We need a screw that moves a pedestal by hand over 20 mm. Measure x forward from the rear face of its holding wall.

The wall is 12 mm thick with a 12.5 mm hole. In front of it sits a thumb wheel, from x = 12 to 34, with a reamed 12 mm bore; a 4 mm cross pin at x = 17 joins the two. A ring clip, 1.1 mm thick with a 9 mm bore, lies behind the wall. The pedestal has a 12 mm thick plate tapped M12, whose rear face travels from x = 85 to 105.

The screw must go in from behind, through wall and wheel, into the tapped plate. It moves about 25 N while the pedestal is unclamped, and carries no working load. Indoor air, occasional use, 40 pieces a year.

Since everything enters from one end, no diameter may exceed the wheel's 12 mm bore. The shank is 11.92 mm, and an M12 thread to 6g also stays below 12 mm.

I turn it from free-cutting steel bar and zinc plate it; 25 N asks little of the material. The thread runs from x = 77 to 119. That covers the tapped plate at both ends of travel, with 8 mm to spare behind and 2 mm in front.

The clip groove is 1.15 mm wide with a 9 mm root, just behind the wall. It leaves 0.25 mm of end play, so the screw turns freely. A reamed 4 mm cross hole at x = 17 takes the wheel's pin. The rear end projects 5 mm and is chamfered.

CAD program (OpenSCAD, mm):

```openscad
// Setting screw. It lies along Z: z here is the brief's x, from the rear face of the holding wall.

$fn = 96;

foot_wall = 12;

// from the holding wall's rear face
setting_l = 119;
setting_thread_l = 42;
clip_groove_z = -1.35;

function oring_groove(r, root, z, width) =
    [[r, z], [root, z], [root, z + width], [r, z + width]];

// shank and thread, M12 6g, pass through the thumb wheel
setting_screw = [
    [5.2, -5],
    [5.96, -4.2],
    each oring_groove(5.96, 4.5, clip_groove_z, 1.15),
    [5.96, setting_l - setting_thread_l - 0.5],
    [6, setting_l - setting_thread_l],
    [6, setting_l - 1.3],
    [4.7, setting_l]
];

wheel_pin_z = 5;
wheel_pin_d = 4;
wheel_pin_depth = 14;

// A turned piece: [radius, z] along the outside, closed by the axis.
module turned(points) {
    rotate_extrude()
        polygon([
            each points,
            [0, points[len(points) - 1][1]],
            [0, points[0][1]]
        ]);
}

difference() {
    turned(setting_screw);

    translate([-6, 0, foot_wall + wheel_pin_z])
        rotate([0, 90, 0])
            cylinder(d = wheel_pin_d, h = wheel_pin_depth);
}
```
